A 6 kg electronics case rides on this piece, above the hub of a small rocket lander. Taking the vehicle's axis as datum, the piece lies on four level tubes, 28 mm across, that reach out to 100 mm along X and Y. An upright M5 screw passes through each tube at 60 mm. The case is held from below by four M4 screws at X ±118, Y ±102, each with a spacer 8 mm across on top. A foam cushion is glued to the upper face. A hard landing presses the case down with about 600 N. One is needed a year, and people reach under it to undo the screws.

I cut a flat plate from 1.5 mm 6061-T6, 252 × 220 mm, which leaves 8 mm from the case screws' centres to the nearest edges. Its corners are rounded to 8 mm.

The corners overhang the tubes, so they set the thickness. A quarter of 600 N acts 85 mm outside the line between two tube ends, which gives about 12.8 N·m. That line is 192 mm long across the plate, so its section modulus is 192 × 1.5²/6 = 72 mm³ and the stress about 177 MPa. The alloy yields at 275. A 1 mm plate would see about 400.

The holes are plain clearance, 5.5 mm for the M5 screws and 4.5 mm for the M4. Laser cutting makes the outline and all eight holes in one pass. The rim is then broken by 0.2 mm on both sides, because hands work along it.

The model, in CadQuery:

```python
"""Tray."""

import cadquery as cq

CLEAR_M4 = 4.5
CLEAR_M5 = 5.5
PLATE_T = 1.5
ARM_SCREW_R = 60
TRAY_L = 252
TRAY_W = 220
TRAY_CORNER = 8
RIM_BREAK = 0.2  # on both sides
CORNER_POSTS = (236, 204)  # spacings of the case's screws along X and Y; only the corner four pass through this plate

tray = (
    cq.Workplane("XY")
    .box(TRAY_L, TRAY_W, PLATE_T, centered=(True, True, False))
    .edges("|Z")
    .fillet(TRAY_CORNER)
    .faces("|Z")
    .edges()
    .chamfer(RIM_BREAK)
    .faces(">Z")
    .workplane(origin=(0, 0, 0))
    .polarArray(ARM_SCREW_R, 0, 360, 4)
    .hole(CLEAR_M5)
    .faces(">Z")
    .workplane(origin=(0, 0, 0))
    .rarray(*CORNER_POSTS, 2, 2)
    .hole(CLEAR_M4)
)

result = tray
```
